Job: close the front of a mains power supply, let in its cooling air and carry the grip. Sizes in mm: x from the case's middle, z from its underside, y backward from its front edge.
- Fits inside a 0.8 steel case, 52.9 wide, roof inside at z 39.2. M2.5 countersunk screws enter through the roof at x -4.5, 9.1, 22.7, y 7.3, and through both walls at y 3.5, z 5.3.
- Behind the plate the case has four lanced stops, each 4.2 across, 2.8 deep and 0.6 high, centred on y 4.1: one in the roof at x -12.8, three in the floor at x -21.3, 0 and 21.3. The rim ends 0.3 before them.
- Snap-in inlet: opening 27.5 x 20 at (8, 18.4), panel 2.5 thick.
- Handle: two M2.5 screws from behind at x -12.4, z 5.5 and 34.5; 150 N pull.
- Earth screw M4 from behind at (-20.8, 15.4).
- Two 3 mm lamps at (-19.5, 9) and (-19.5, 4.4).
- A latch arm passes at x -26.45 to -25.55, z 32.4 to 37.2, and swings right; stop it at x -21.9.
- 4.8 l/s of air, no vent over 5 across. It must shield and be earthed.
- 50,000 a year.

Shielding, eight fixing points and a fine grille in one piece point to a zinc die casting, painted with threads and earth faces masked. Folded sheet would need added nuts, and plain plastic would neither shield nor earth.

The plate is 2.5 mm thick, as the inlet's snaps need. Behind it a ledge reaches back to y = 11 for the roof screws, and two lugs to y = 7.5 for the wall screws. The rest is hollowed out, so no wall is much thicker than the plate.

Vents are hexagons 4.1 mm across flats with 0.9 mm webs, left out round the earth and lamp bosses. The upper left corner is notched to x = -21.9, and that edge is the latch's stop.

All cast walls have 1° of draft for a single pull, with the parting line just behind the 0.5 mm front rounding. The M4 earth hole is cored first, so its thread lies in sound metal.

The model, in FreeCAD:

```python
"""Faceplate."""

import math

import FreeCAD as App
import Part
from FreeCAD import Vector

WIDTH = 54.5
HEIGHT = 40
T = 0.8
SIDE = WIDTH / 2
TOP_SCREWS, TOP_SCREW_Y = [-4.5, 9.1, 22.7], 7.3
SIDE_SCREW = (3.5, 5.3)  # y, z, in both walls
CONE_ROOM = 3.6
STOP = (4.2, 2.8, 0.6)
STOP_Y = 4.1
FACE_Y, FACE_T, FACE_PLAY, FACE_ROUND = -1, 2.5, 0.3, 0.5
FACE_W, FACE_H = WIDTH - 2 * T - 0.1, HEIGHT - 2 * T - FACE_PLAY
FACE_AT = (0, (HEIGHT + FACE_PLAY) / 2)  # its screws draw it up
PARTING_Y = FACE_Y + FACE_ROUND + 0.1
DRAFT = 1
RIM_T, RIM_Y = 1, STOP_Y - STOP[1] / 2 - FACE_PLAY
LEDGE_X, LEDGE_Z, LEDGE_Y = -8.5, 36, 11  # takes the top screws
LUG_X, LUG_Z, LUG_Y = 23.6, 8.6, 7.5  # take the side screws
NOTCH_X, NOTCH_Z = -21.9, 30.3
VENT_PITCH, VENT_WEB, VENT_ORIGIN, LOW_VENT_Z = 5, 0.9, (0.3, 35.8), 3.8
EARTH_AT, EARTH_BOSS_D, EARTH_Y, EARTH_TAP = (-20.8, 15.4), 8.2, 8.5, 6
LAMPS, LAMP_BOSS_D, LAMP_Y = [(-19.5, 9), (-19.5, 4.4)], 5.2, 2.5
INLET_AT = (8, 18.4)
INLET_CUT = (27.5, 20)
HANDLE_X = -12.4
HANDLE_SPAN = 29
BOARD_HOLE = 2.7
METAL, ROOM = -1, 1  # metal narrows towards the back, room widens

HANDLE_ENDS = [(HANDLE_X, HEIGHT / 2 + s * HANDLE_SPAN / 2) for s in (-1, 1)]


def lean(y):
    """How far the draft has moved a wall at y."""
    return (y - PARTING_Y) * math.tan(math.radians(DRAFT))


def block(xs, ys, zs, kind):
    """A drafted block between two x, two y and two z."""
    a, b = (kind * lean(y) for y in ys)
    return Part.makeWedge(
        xs[0] - a, ys[0], zs[0] - a, zs[0] - b, xs[0] - b,
        xs[1] + a, ys[1], zs[1] + a, zs[1] + b, xs[1] + b,
    )


def cone(at, r, ys, kind):
    """A drafted cylinder between two y."""
    a, b = (r + kind * lean(y) for y in ys)
    return Part.makeCone(a, b, ys[1] - ys[0], Vector(at[0], ys[0], at[1]), Vector(0, 1, 0))


def rounded(corners, y):
    """A closed wire at y round square corners of (x, z, radius)."""
    points = [Vector(x, y, z) for x, z, r in corners]
    arcs = []
    for i, p in enumerate(points):
        r = corners[i][2]
        before = (points[i - 1] - p).normalize() * r
        after = (points[(i + 1) % len(points)] - p).normalize() * r
        inward = before + after
        middle = p + inward * (1 - 1 / math.sqrt(2))
        arcs.append((p + before, middle, p + after))
    edges = []
    for i, arc in enumerate(arcs):
        edges.append(Part.LineSegment(arcs[i - 1][2], arc[0]).toShape())
        edges.append(Part.Arc(*arc).toShape())
    return Part.Wire(edges)


def hexagon(x, z, y):
    across = VENT_PITCH - VENT_WEB + 2 * lean(y)
    r = across / 2 / math.cos(math.pi / 6)
    return Part.makePolygon([
        Vector(x + r * math.cos(i * math.pi / 3), y, z + r * math.sin(i * math.pi / 3))
        for i in (0, 1, 2, 3, 4, 5, 0)
    ])


def honeycomb(x, z, fields):
    """Hexagons on a grid through x, z, trimmed to fields of (x0, z0, x1, z1).

    Fields that join must overlap, as each has its own draft.
    """
    places = [
        (x + i * VENT_PITCH * math.sqrt(3) / 2, z + (i % 2 / 2 - k) * VENT_PITCH)
        for i in range(-6, 7)
        for k in range(8)
    ]
    blocks = [block((x0, x1), (FACE_Y, LAMP_Y), (z0, z1), ROOM) for x0, z0, x1, z1 in fields]
    area = blocks[0]
    for other in blocks[1:]:
        area = area.fuse(other).removeSplitter()
    cells = []
    for px, pz in places:
        cell = Part.makeLoft([hexagon(px, pz, y) for y in (FACE_Y, LAMP_Y)], True, True)
        cells += cell.common(area).Solids
    return cells


def vents():
    cells = honeycomb(*VENT_ORIGIN, [(-24.9, 8.7, -8.4, 28.3), (-20.4, 27, -16, 37.9), (-18, 27, -8.4, 30.6), (-10.9, 28.3, -5.8, 32.8), (-6.3, 31.15, 24.5, 35.5)])
    cells += honeycomb(VENT_ORIGIN[0], LOW_VENT_Z, [(-8.4, 2.2, LUG_X, 5.8)])

    def clear(cell, at, room):
        return cell.distToShape(Part.Vertex(at[0], PARTING_Y, at[1]))[0] > room

    kept = [
        c
        for c in cells
        if c.Volume > 2.2 * (LAMP_Y - FACE_Y)
        and clear(c, EARTH_AT, EARTH_BOSS_D / 2)
        and all(clear(c, p, 3.4) for p in LAMPS)
    ]
    return Part.makeCompound(kept)


def faceplate_outline(y):
    """The outline at y; the draft makes it largest at the front."""
    g = lean(y)
    x0, x1 = -FACE_W / 2 + g, FACE_W / 2 - g
    z0, z1 = FACE_AT[1] - FACE_H / 2 + g, FACE_AT[1] + FACE_H / 2 - g
    xn, zn = NOTCH_X + g, NOTCH_Z - g
    r = 0.8 - g
    return rounded(
        [
            (x0, z0, r),
            (x1, z0, r),
            (x1, z1, r),
            (xn, z1, r),
            (xn, zn, 0.8 + g),  # the notch's inner corner
            (x0, zn, r),
        ],
        y,
    )


def inlet_outline(y):
    g = lean(y)
    x, z = INLET_AT
    w, h = INLET_CUT[0] / 2 + g, INLET_CUT[1] / 2 + g
    return rounded([(x + i * w, z + k * h, 2 + g) for i, k in ((-1, -1), (1, -1), (1, 1), (-1, 1))], y)


def faceplate_casting():
    back = FACE_Y + FACE_T
    plate = Part.makeLoft([faceplate_outline(y) for y in (FACE_Y, LEDGE_Y)], True, True)
    front = min(plate.Faces, key=lambda f: f.CenterOfMass.y)
    plate = plate.makeFillet(FACE_ROUND, front.Edges)

    # hollowed from behind, round the rim, ledge, lugs and bosses
    half_w, half_h = FACE_W / 2 - RIM_T, FACE_H / 2 - RIM_T
    hollow = (
        Part.makeBox(WIDTH, LEDGE_Y - RIM_Y, HEIGHT, Vector(-SIDE, RIM_Y, 0))
        .fuse(block((-half_w, half_w), (back, RIM_Y), (FACE_AT[1] - half_h, FACE_AT[1] + half_h), ROOM))
        .cut(block((LEDGE_X, LEDGE_X + WIDTH), (back, LEDGE_Y), (LEDGE_Z, LEDGE_Z + HEIGHT), METAL))
    )
    for xs in ((LUG_X, LUG_X + WIDTH), (-LUG_X - WIDTH, -LUG_X)):
        hollow = hollow.cut(block(xs, (back, LUG_Y), (LUG_Z - HEIGHT, LUG_Z), METAL))
    plate = plate.cut(hollow)

    for places, d, y in (([EARTH_AT], EARTH_BOSS_D, EARTH_Y), (LAMPS, LAMP_BOSS_D, LAMP_Y)):
        for at in places:
            plate = plate.fuse(cone(at, d / 2, (back, y), METAL))
    plate = plate.removeSplitter()

    inlet = Part.makeLoft([inlet_outline(y) for y in (FACE_Y, LAMP_Y)], True, True)
    plate = plate.cut(vents()).cut(inlet)
    for places, r in ((HANDLE_ENDS, BOARD_HOLE / 2), (LAMPS, 1.6)):
        for at in places:
            plate = plate.cut(cone(at, r, (FACE_Y, LAMP_Y), ROOM))
    return plate


def screw_hole(at, inward, d, cone_d, angle, depth):
    """A countersunk hole that starts at a point."""
    r = cone_d / 2
    sink = Part.makeCone(r, 0, r / math.tan(math.radians(angle / 2)), at, inward)
    return Part.makeCylinder(d / 2, depth, at, inward).fuse(sink)


TAPPED = (2.5, CONE_ROOM, 90, 3.7)  # tapped M2.5

result = faceplate_casting()
for x in TOP_SCREWS:
    result = result.cut(screw_hole(Vector(x, TOP_SCREW_Y, HEIGHT - T), Vector(0, 0, -1), *TAPPED))
for s in (1, -1):
    result = result.cut(screw_hole(Vector(s * (SIDE - T), *SIDE_SCREW), Vector(-s, 0, 0), *TAPPED))
result = result.cut(
    Part.makeCylinder(2, EARTH_TAP, Vector(EARTH_AT[0], EARTH_Y, EARTH_AT[1]), Vector(0, -1, 0))
)  # tapped M4
result = result.removeSplitter()

Part.show(result)
```
